One push starts or stops a cleaning robot. The finger's push must reach a switch on the board below the case's top.

Heights are from the case's top face, on the switch's axis.

- The case is 3 mm thick here, with a round hole of 16.4 mm.
- The switch's plunger is 3.5 mm wide, with its tip at -5.2. It moves 0.3 mm at 1.6 N.
- The board's top is at -10.2.
- A lamp's light guide stands forward of the hole; its collar begins 11.3 mm from the axis.
- At rest the surface is flush with the case. It must not fall out, nor hold the switch down if case and board stand slightly closer than drawn.
- It is laid into the case from inside, before the case is closed.
- Indoor use, 100,000 a year.

The switch already has a spring, so the part only has to pass the push on and stay in its hole. A loose cap moulded in ABS does both, with no spring or fastener.

Its 16 mm body has 0.2 mm of play all round in the hole. A flange of 19 mm lies under the case and traps it, 1.8 mm clear of the light guide. The flange's top is at -3.6, so there is 0.6 mm between it and the case. That play takes up tolerances in height, which would otherwise press the switch all the time. At rest the cap lies on the plunger, flush with the case.

A 3 mm stem in the middle ends at -5.2 and meets the plunger. The rest is hollow, with a top 1.8 mm thick and a skirt of about 1.5 mm, so that the visible face sinks less as it cools. A solid stem would be 3.2 mm thick where it meets that top, and would leave a sink mark in the middle of the face. So the stem has a hole from its tip, 3.4 mm deep, which narrows from 1.3 to 1.2 mm to release its core pin and leaves a wall of 1 mm at the root. The ring that remains at the tip, 0.85 mm wide, presses on the plunger. The top edge has a 0.5 mm chamfer.

The model, in CadQuery:

```python
"""Button, about the switch's axis. z = 0 is the floor under the robot; the case's top face is at z = 70."""

import cadquery as cq

WALL = 3
HEIGHT = 70
CEILING_Z = HEIGHT - WALL
BOARD_Z = 58.2
BOARD_T = 1.6
BOARD_TOP = BOARD_Z + BOARD_T
BUTTON_D = 16
SWITCH_H = 5
FLANGE_T, BUTTON_PLAY = 1.2, 0.6  # the play keeps the shell from holding the switch down
FLANGE_UNDER_Z = CEILING_Z - FLANGE_T


def turned(points):
    """A profile of radii and heights, revolved about z."""
    return cq.Workplane("XZ").polyline(points).close().revolve(360, (0, 0, 0), (0, 1, 0))


r, foot, flange = BUTTON_D / 2, BOARD_TOP + SWITCH_H, FLANGE_UNDER_Z - BUTTON_PLAY

# The stem is cored up to the top's underside, so that the face doesn't sink over it
button = turned([
    (0, HEIGHT - 1.8),
    (0.6, HEIGHT - 1.8),
    (0.65, foot),
    (1.5, foot),
    (1.6, HEIGHT - 1.8),
    (r - 1.5, HEIGHT - 1.8),
    (r - 1.4, flange),
    (r + 1.5, flange),
    (r + 1.5, flange + FLANGE_T),
    (r, flange + FLANGE_T),
    (r - 0.05, HEIGHT - 0.5),
    (r - 0.5, HEIGHT),
    (0, HEIGHT),
])

result = button
```
